Water under up to 16 bar is let out of a filter bowl by turning this stem with bare fingers. Heights are from the bowl's inner floor.

- It works in a fixed plastic collar, -12.5 to +11.5 mm: M8 thread above +4.5; throat 8.4 mm down to -1.6; then widening to 10.4 mm at -3.3, and straight to -11.5.
- Water enters the throat through side holes at +2.6 mm.
- O-rings: 6 x 1.5 seals the throat when shut; 8 x 1.5 must always seal the 10.4 mm bore.
- Two and a half turns open it. A DIN 6799 clip, size 5, 0.7 mm thick, then meets the collar's top, so that it can't be screwed out.
- Outlet: hose of 5 to 6 mm bore, pushed on from below.
- Blocked hose: 136 N outward.
- The stem goes in from below. 60,000 a year.

Grip, valve and hose nipple can be one acetal moulding, since the outward force is only 136 N. The mould's two jaws form the thread and grooves. Their pins for the cross hole meet on the tip of the water bore's core, which is 33 mm long, and steady it.

The upper ring sits at -0.4 mm, inside the throat. Opening lowers the stem by 2.5 × 1.25 = 3.1 mm, which takes the ring into the wide part. Water then passes to a 2.2 mm cross hole and down a bore that ends 3 mm wide. The lower ring moves from -7 to -10.1 mm and stays in its straight bore, so fingers keep dry.

The clip's groove starts at 14.6 mm, one stroke above the collar. A separate hollow from the top keeps the thread's wall even; 2.5 mm of solid plastic parts it from the water bore. At the clip's groove 15 mm² remain: 136/15 = 9 MPa.

The grip is 13.5 mm across with twelve flutes, and stops on the collar when shut. Below it, the nipple is one taper 15 mm long, from 7 mm at the grip to 5.2 mm at the end. A short cone with a 2 mm nipple wouldn't hold the hose: a 6 mm bore is at least 0.6 mm loose on such a nipple, and the cone, at 27° to the axis, is too steep to grip. The taper is 6 mm across at 6.7 mm from its end. A 5 mm bore, stretched by a fifth, goes on that far; a 6 mm bore is tight over the 8.3 mm above.

A hose clip, at most 6 mm wide, must secure the hose against 16 bar, and the instructions must call for it. A blocked hose pulls with at most 1.6 × 38.5 = 62 N. On oily plastic, with friction of 0.15 against the taper's slope of 0.06, the clip must press with 62/0.09 = 690 N all round. That takes a pull of 690/2π = 110 N in its band, which an ear clip gives.

The stem ends at -35 mm. The lead engineer is asked to raise the regulator's stated length from 260 to 269 mm.

The model, in CadQuery:

```python
"""Drain stem. Stem, grip and nipple in one. Unscrewed, its upper O-ring leaves the throat and water passes to the cross hole; the lower one stays in its bore."""

from math import radians, tan
import cadquery as cq

M8, M8_PITCH = 8, 1.25  # the stem's thread, right hand
LEAD_IN = 0.5
SMALL_GROOVE_W = 2
DRAIN_COLLAR_L, GRIP_D, GRIP_H, GRIP_FLUTES = 12.5, 13.5, 7.5, 12
NIPPLE_ROOT_D, NIPPLE_D, NIPPLE_L, DRAIN_BORE = 7, 5.2, 15, 3  # one taper for hoses of 5 to 6 mm bore, held by a hose clip
DRAIN_FLANGE_D = 25
DRAIN_TOP = 11.5
THROAT_D = 8.4
BARREL_D = 10.4
DRAIN_RING, DRAIN_RING_AT, STEM_RING, STEM_RING_AT, CROSS_D, CROSS_AT = (6, 1.5), -0.4, (8, 1.5), -7, 2.2, -3.5
STEM_NECK_D, STEM_THREAD_FROM, STEM_CORE_D, STEM_TIP, DRAIN_TURNS = 6.4, 7, 2.4, 2.5, 2.5
CLIP_BORE = 5
CLIP_T = 0.7
DRAIN_LIFT = DRAIN_TURNS * M8_PITCH
CLIP_AT = DRAIN_TOP + DRAIN_LIFT
STEM_END = -DRAIN_COLLAR_L - GRIP_H - NIPPLE_L


def turned(*corners):
    """A solid turned about Z from the corners (radius, height) of its closed outline."""
    return cq.Workplane("XZ").polyline(corners).close().revolve(360, (0, 0, 0), (0, 1, 0))


def lean(length, degrees=0.6):
    """How far a drafted wall moves over its length."""
    return length * tan(radians(degrees))


def ring_groove(above, root, below, level, width=SMALL_GROOVE_W):
    """Corners of an O-ring's groove, from top to bottom, between lands of two radii."""
    return [(above, level + width / 2), (root, level + width / 2), (root, level - width / 2), (below, level - width / 2)]


def cross_hole(level):
    """The hole across the stem, through which water reaches its bore."""
    return cq.Workplane("XZ", origin=(0, 0, level)).circle(CROSS_D / 2).extrude(DRAIN_FLANGE_D, both=True)


def stem_cores():
    """The stem's bore, and the hollow that keeps the wall of its thread even."""
    top, tip = CROSS_AT + CROSS_D / 2 + 0.2, CLIP_AT + STEM_TIP
    bore = turned((0, STEM_END), (DRAIN_BORE / 2, STEM_END), (DRAIN_BORE / 2 - lean(top - STEM_END, 0.5), top), (0, top))
    hollow = turned((0, tip), (STEM_CORE_D / 2, tip), (STEM_CORE_D / 2 - lean(tip - top, 0.5), top + 2.5), (0, top + 2.5))
    return bore, hollow


r, neck, throat, barrel, clip = M8 / 2, STEM_NECK_D / 2, THROAT_D / 2 - 0.1, BARREL_D / 2 - 0.1, CLIP_BORE / 2
lip, tip, upper, lower, grip = throat - 0.4, CLIP_AT + STEM_TIP, DRAIN_RING_AT + 2, STEM_RING_AT + 2.1, -DRAIN_COLLAR_L - GRIP_H

# Fluted grip, drafted towards the nipple
flute = cq.Solid.makeCone(0.9 + lean(GRIP_H, 1), 0.9, GRIP_H, cq.Vector(0, 0, grip), cq.Vector(0, 0, 1))
flutes = cq.Workplane("XY").polarArray(GRIP_D / 2 + 0.2, 0, 360, GRIP_FLUTES).eachpoint(lambda loc: flute.moved(loc))
handle = (
    turned((0, -DRAIN_COLLAR_L), (GRIP_D / 2, -DRAIN_COLLAR_L), (GRIP_D / 2 - lean(GRIP_H, 1), grip), (0, grip))
    .cut(flutes)
    .rotate((0, 0, 0), (0, 0, 1), 180 / GRIP_FLUTES)
)

nipple = (
    turned((0, grip), (NIPPLE_ROOT_D / 2, grip), (NIPPLE_D / 2, STEM_END), (0, STEM_END))
    .faces("<Z").edges().fillet(0.4)
)

shaft = (
    turned((0, tip), (neck, tip), (neck, CLIP_AT + CLIP_T + 0.05), (clip, CLIP_AT + CLIP_T + 0.05), (clip, CLIP_AT), (r - LEAD_IN, CLIP_AT), (r, CLIP_AT - LEAD_IN),
           (r, STEM_THREAD_FROM), (neck, STEM_THREAD_FROM - 0.8), (neck, upper + 0.5), (lip, upper), *ring_groove(lip, DRAIN_RING[0] / 2, throat, DRAIN_RING_AT),
           (throat, lower), (barrel, lower), *ring_groove(barrel, STEM_RING[0] / 2, barrel, STEM_RING_AT),
           (barrel, -DRAIN_COLLAR_L), (0, -DRAIN_COLLAR_L))
    .faces(">Z").edges().fillet(0.4)
)

bore, hollow = stem_cores()
result = handle.union(nipple).union(shaft).cut(bore).cut(hollow).cut(cross_hole(CROSS_AT))
```
